- Encloses the right half of a two-seat aircraft cabin. A frame inside carries all flight loads.
- Datum: x aft from the cabin's front face, y from the centreline, z from the ground.
- Front bulkhead: seat at x = 12, half width about 540, from z = 360 to 1,195.
- Rear: an upright bulkhead at x = 1,568 up to z = 690. Above it another leans aft by 12.5° from x = 1,690.
- All bulkheads have spigots 6 deep for the skin's edge.
- A roll hoop at x = 1,570 reaches y = 635 and z = 1,475. Its tube is 40 square, and its upper corners have an outer radius of 350.
- The left half meets it at y = 0.
- Needs: a side window, half of a windscreen opening, and a 16 mm aerial hole at x = 1,510, y = 55.
- Rotor wash; must resist flame.
- Two a year.

The skin carries only air loads and its own weight, so a formed plastic sheet will do. I use flame-retardant ABS, vacuum-formed over one tool to a wall of about 5 mm. The draw is 700 deep and stretches the sheet to about 2.5 times its area, so the sheet must start 12 mm thick; a 5 mm sheet would end near 2. Two a year would not pay for anything costlier.

The split at the centreline makes each half an open shell. Roof and belly fall away from the seam by 3°, so the part releases sideways. It bulges to 715 at x = 1,170. With the roll hoop's top at z = 1,475, the gap at its upper corners, near y = 390 and z = 1,460, would be under 1 mm, which neither a formed shell nor a welded hoop can hold. So I ask the hoop's designer to cut its legs 5 mm shorter, and the two stays under its top to match, which brings the top to 1,470. The roof slopes by about 17° there, so this adds 4.8 mm and the gap becomes about 5. The shell keeps its shape.

It is formed longer than needed, and all edges and openings are then routed. The rear edge follows both bulkheads, and a 12 mm cutter relieves the corner of the step. The window is about 1,180 × 530. It starts at z = 880, higher than a doorway would, which leaves a deep side panel below it.

The edges slip over the spigots with 0.8 mm for adhesive. Paint covers the trimmed shell.

The model, in CadQuery:

```python
"""Right skin."""

from math import cos, prod, radians, sin, tan
import cadquery as cq

LEFT, RIGHT = SIDES = (-1, 1)


def slope(angle):
    return tan(radians(angle))


POD_ROWS = [
    (0, 540, 360, 1192, 560, 4.1, 3.2),
    (390, 646, 364, 1298, 575, 4.2, 3.3),
    (780, 700, 370, 1420, 590, 4.3, 3.4),
    (1170, 715, 386, 1518, 600, 4.2, 3.5),
    (1560, 692, 410, 1514, 605, 4.0, 3.6),
    (1950, 640, 440, 1436, 610, 3.7, 3.7),
]
POD_STATIONS = range(-20, 1901, 320)  # the skin is formed over this length, then trimmed
POD_DRAFT = 3  # roof and belly fall away from the centre seam
POD_ANGLES = (-90, -62, -45, -28, 0, 22, 38, 52, 68, 90)  # round a half section, from belly to roof
SKIN = 5
PANEL = 12
GLUE_LINE = 0.1
SEAM = 0.16
NOTCH_X, NOTCH_Z = 1568, 690  # the step that clears the landing gear's rear spring
CUTTER = 12
NOTCH_RELIEF = (NOTCH_X + 4, NOTCH_Z - 4)  # the trimming cutter runs into the corner
BACK_X, BACK_LEAN = 1690, 12.5  # the rear bulkhead leans aft from the top of that step
SIDE_ARCH = [(339, 1140), (598, 1269), (924, 1376), (1197, 1408), (1423, 1359), (1517, 1219)]
SIDE_OPENING = {  # a doorway on the left, a window on the right
    LEFT: [(245, 1007), *SIDE_ARCH, (1449, 971), (1286, 721), (997, 588), (710, 553), (484, 574), (341, 755)],
    RIGHT: [(340, 1085), *SIDE_ARCH, (1465, 1020), (1330, 915), (1100, 880), (750, 920), (470, 1010)],
}
WINDSCREEN = [(105, 0), (125, 220), (200, 375), (330, 415), (600, 398), (900, 405), (1090, 412), (1170, 320), (1190, 0)]
MAST_X, MAST_Y, MAST_HOLE = 1510, 55, 16  # the aerial stands right of the seam, the satellite receiver left


def on_back(z, off):
    """A point so far aft of the rear bulkhead's seat."""
    return BACK_X + (z - NOTCH_Z) * slope(BACK_LEAN) + off / cos(radians(BACK_LEAN)), z


def skin_point(x, angle, inset=0.0):
    """A point of the pod's left half, from -90 at the belly to 90 at the roof, so far under the outer face."""
    if inset:
        normal = tangent(lambda a: skin_point(x, a), angle).cross(skin_point(x + 1, angle) - skin_point(x - 1, angle)).normalized()
        across = cq.Vector(0, normal.y if abs(angle) < 90 else 0, normal.z)
        return skin_point(x, angle) + across * (inset / across.dot(across))
    weights = [prod((x - other[0]) / (row[0] - other[0]) for other in POD_ROWS if other is not row) for row in POD_ROWS]
    half, belly, roof, waist, upper, lower = (sum(w * row[k] for w, row in zip(weights, POD_ROWS)) for k in range(1, 7))
    c, s = abs(cos(radians(angle))), sin(radians(angle))
    high, full = (roof - waist, upper) if s > 0 else (waist - belly, lower)
    r = (c**full + abs(s) ** full) ** (-1 / full)
    return cq.Vector(x, -half * r * c, waist + (high - half * r * c * slope(POD_DRAFT)) * r * s)


def back_point(angle, inset=0.0):
    """The same where the skin meets the leaning rear bulkhead."""
    point = cq.Vector(BACK_X, 0, NOTCH_Z)
    for _ in range(12):
        point = skin_point(on_back(point.z, 0)[0], angle, inset)
    return point


def tangent(curve, angle):
    angle = max(-89.9, min(89.9, angle))
    return (curve(angle + 0.05) - curve(angle - 0.05)).normalized()


def half_section(curve):
    """Tangent curves from the belly to the roof."""
    knots = [(curve(a), tangent(curve, a)) for a in POD_ANGLES]
    edges = []
    for (p, u), (q, v) in zip(knots, knots[1:]):
        reach = (q - p).Length / 3
        edges.append(cq.Edge.makeBezier([p, p + u * reach, q - v * reach, q]))
    return edges


def roof_edge():
    """The roof's rear edge in plan. It is cut upright, and glue fills the wedge to the leaning bulkhead"""
    line = [(point.x - 0.3, point.y) for point in (back_point(angle, SKIN) for angle in (86, 74, 66, 60, 55, 51))]
    return [(line[0][0], CUTTER), *line, (line[-1][0], line[-1][1] - 30)]


side = RIGHT

sections = []
for x in POD_STATIONS:
    outer, inner = [half_section(lambda a: skin_point(x, a, inset)) for inset in (0, SKIN)]
    roof_line = cq.Edge.makeLine(outer[-1].endPoint(), inner[-1].endPoint())
    belly_line = cq.Edge.makeLine(inner[0].startPoint(), outer[0].startPoint())
    sections.append(cq.Wire.assembleEdges([*outer, roof_line, *inner[::-1], belly_line]))

side_opening = cq.Workplane("XZ").spline(SIDE_OPENING[side], periodic=True, makeWire=True).extrude(800, both=True)
notch = (
    cq.Workplane("XZ")
    .polyline([(NOTCH_X, 0), (2200, 0), (2200, 1700), on_back(1700, 0), (BACK_X, NOTCH_Z), (NOTCH_X, NOTCH_Z)])
    .close()
    .extrude(800, both=True)
)
notch_relief = cq.Workplane("XZ").moveTo(*NOTCH_RELIEF).circle(CUTTER / 2).extrude(800, both=True)
front = (
    cq.Workplane("XZ")
    .moveTo(-100, 0)
    .rect(100 + PANEL + GLUE_LINE, 1700, centered=False)
    .extrude(800, both=True)
)

above = cq.Workplane("XY", origin=(0, 0, 1000))
windscreen = (
    cq.Workplane("XY", origin=(0, 0, 1000))
    .spline(WINDSCREEN, tangents=[(0, 1), (0, -1)])
    .mirrorX()
    .extrude(700)
)
mast_holes = (
    cq.Workplane("XY", origin=(0, 0, 1000))
    .pushPoints([(MAST_X, s * MAST_Y) for s in SIDES])
    .circle(MAST_HOLE / 2)
    .extrude(700)
)
edge = roof_edge()
roof_end = above.polyline([*edge, (2200, edge[-1][1]), (2200, CUTTER)]).close().extrude(700)

seam = cq.Workplane("XZ", origin=(0, -SEAM / 2, 0)).rect(5000, 5000).extrude(-CUTTER)

half = (
    cq.Workplane(obj=cq.Solid.makeLoft(sections))
    .cut(side_opening)
    .cut(notch)
    .cut(notch_relief)
    .cut(front)
    .cut(windscreen)
    .cut(mast_holes)
    .cut(roof_end)
    .cut(seam)
)
if side == RIGHT:
    half = half.mirror("XZ")

result = half
```
